- Keeps wiping water and disinfectant out of the joint between a robot's flat top cover and the collar that stands on it.
- The collar's foot is a rounded rectangle, 266 × 200 mm outside with 38 mm corners. Its wall is 2.5 mm thick.
- Four bosses inside the collar, 8 mm across at their feet, stand on the cover at (±100, ±66) from the centre. They hold the wall 1.4 mm above the cover.
- The gasket must stay in place on the cover while the collar is lowered onto it.
- It should not show outside the collar.
- Quantity: 300 a year.

The gap is fixed at 1.4 mm by the collar's bosses, so the seal only has to be soft and a little thicker. Closed-cell silicone sponge, 2 mm thick, is squeezed by 0.6 mm, or 30%. It soaks up no liquid, and the screws cannot crush it further. An adhesive back holds it on the cover during assembly.

The outline repeats the collar's foot, so nothing stands out. The ring is 6 mm wide. The 2.5 mm wall presses on its outer part, and the remaining 3.5 mm lies inside, where it allows for a collar that sits slightly off centre. The ring stays well clear of the four bosses.

It is cut from sheet by laser in one piece. There is no butt joint that could leak, and no cutting die to pay for.

CAD program (build123d, mm):

```python
"""Collar gasket."""

from build123d import *

SEAL_T = 2
COLLAR_W = 266
COLLAR_CORNER = 38
COLLAR_L = 200
COLLAR_GASKET_W = 6
CUT = Mode.SUBTRACT


def rounded(size, corner, at=(0, 0), plane=Plane.XY):
    with BuildSketch(plane) as shape:
        with Locations(at):
            RectangleRounded(size[0], size[1], corner)
    return shape.sketch


with BuildPart() as gasket:
    extrude(rounded((COLLAR_W, COLLAR_L), COLLAR_CORNER), SEAL_T)
    extrude(rounded((COLLAR_W - 2 * COLLAR_GASKET_W, COLLAR_L - 2 * COLLAR_GASKET_W), COLLAR_CORNER - COLLAR_GASKET_W), SEAL_T, mode=CUT)

result = gasket.part
```
